An inductive switch, 8 mm in diameter with 2 mm range, rides on a carriage above an aluminium beam and must see a target from the end of the working stroke onward. Taking the switch's centre at that point as zero, the carriage can run 35 mm further to a rubber buffer and squeeze it by about 20 mm more; the switch runs over the middle of a flat land 15 mm wide, and its height can be set. The target carries no load but must not be struck at any point of that travel, and with one at each end of the beam 600 are needed a year.

I use a flat strip of steel, since an inductive switch sees steel at its full range and the aluminium beam at much less. It is laser-cut from 1.9 mm DC01 and zinc plated. With the switch 1 mm above the strip, the bare beam lies 2.9 mm away, outside the range.

The strip is 12 mm wide, which covers the 8 mm switch and stays on the 15 mm land. Its front edge is the switching point.

The fixing screws decide the length. Their button heads stand 2.2 mm high, more than the 1 mm gap, so the switch must never reach them. It can travel 55 mm, and its rim reaches 59. The two 4.5 mm holes therefore sit at 68 and 88 mm, and the strip ends at 98.

The heads are 7.6 mm across, so the first begins at 64.2, which is 5.2 mm past the switch's rim. I leave that much because the buffer's squeeze is known only to be about 20 mm: with holes at 63 and 83 mm the gap would be 0.2 mm, and a little more squeeze would drive the switch into the head. I ask the beam's designer to move the tapped holes for both strips 5 mm outward, to the same 68 and 88 mm.

CAD program (FreeCAD, mm):

```python
"""Switch dog."""

import FreeCAD as App
import Part
from FreeCAD import Vector

Z = Vector(0, 0, 1)
GUSSET = 1.9
CLEARANCE = {3: 3.4, 4: 4.5, 5: 5.5, 6: 6.6, 8: 9, 12: 13.5}
DOG = (98, 12)


def drill(shape, points, way, d, depth):
    """Holes in a face that looks along way."""
    return shape.cut([Part.makeCylinder(d / 2, depth, p, -way) for p in points])


DOG_HOLES = [Vector(x, 0, GUSSET) for x in (DOG[0] - 30, DOG[0] - 10)]

dog = Part.makeBox(DOG[0], DOG[1], GUSSET, Vector(0, -DOG[1] / 2, 0))
dog = dog.makeFillet(1, [e for e in dog.Edges if e.BoundBox.ZLength > GUSSET / 2])
dog = drill(dog, DOG_HOLES, Z, CLEARANCE[4], GUSSET)

result = dog
Part.show(result)
```
